When our robot backs up, a sensor in each rear corner must see the floor outside the wheel's track. This note is for its mount, 40 a year.

The corner is 1.5 mm sheet with an outside radius of 80 mm about an upright axis. From the sheet's outside at the corner's middle, the sensor's window lies 19 mm in, and 98 mm above the floor. The sensor looks down and outward, 40° from the vertical, and its spot then falls 63 mm outside the corner.

Sensor: 31 wide, 20 high, 11 thick, 20 g. The window is in the middle of the lower face; two 3.2 mm holes through the thickness are 12.7 mm to each side and 8 mm above that face. A floor plate, open under the beam, lies 6 mm below the window. The outside must stay free of fasteners.

Two surfaces define this piece: a round back and a seat that leans 40°. Milling them would take an angled set-up and a radius cut; a print in PA12 makes both at once.

The back has a 78.4 mm radius, 0.1 mm less than the sheet's inside, and is bonded there. The seat is 5.5 mm outside the beam's line, half the sensor's thickness. The steep lean makes the wedge grow from about 8 mm at the lower corners to 25 mm at the top, so there is plenty of material behind the screws.

They are 2.9 × 19 tapping screws, 8 mm deep in 2.3 mm holes. The holes run square to the seat, and so rise toward the top face. At 9 mm depth they end 1.7 mm below it, which is why the wedge is 18 mm high and not lower.

The model, in build123d:

```python
"""Corner track holder. The origin is on the sheet's outside at the corner's middle, level with the sensor's window; y points up and z into the robot."""

from build123d import *

CORNER_R = 80
COVER_T = 1.5
SPOT_SENSOR = (31, 20, 11)
SPOT_IN = 19
SPOT_SCREWS = [(-12.7, 8), (12.7, 8)]
CORNER_TRACK_TILT = 40
GLUE = 0.1  # bond line
CORNER_TRACK_SEAT = Pos(0, 0, SPOT_IN) * Rot(CORNER_TRACK_TILT, 0, 0)


def pierce(d, spots, plane=Plane.XY, reach=8):
    """Round holes that run as far as reach on each side of the plane."""
    with BuildSketch(plane) as sketch:
        with Locations(*spots):
            Circle(d / 2)
    extrude(sketch.sketch, amount=reach, both=True, mode=Mode.SUBTRACT)


def block(x0, x1, y0, y1, z0, z1, mode=Mode.ADD):
    with Locations(((x0 + x1) / 2, (y0 + y1) / 2, (z0 + z1) / 2)):
        Box(abs(x1 - x0), abs(y1 - y0), abs(z1 - z0), mode=mode)


def sensor_seat(place):
    """Cuts the open part to a wedge, on which a floor or track sensor lies at that place."""
    seat = Plane(place).offset(-SPOT_SENSOR[2] / 2)
    split(bisect_by=seat, keep=Keep.BOTTOM)
    pierce(2.3, SPOT_SCREWS, seat, 9)


place = CORNER_TRACK_SEAT
curved = True

half = SPOT_SENSOR[0] / 2 + 1.5
with BuildPart() as holder:
    block(-half, half, 0, SPOT_SENSOR[1] - 2, COVER_T + GLUE, 2 * SPOT_IN)
    fillet(holder.edges().filter_by(Axis.Z), 3)
    if curved:
        with Locations((0, 0, CORNER_R)):
            Cylinder(CORNER_R - COVER_T - GLUE, 50, rotation=(90, 0, 0), mode=Mode.INTERSECT)
    sensor_seat(place)

result = holder.part
```
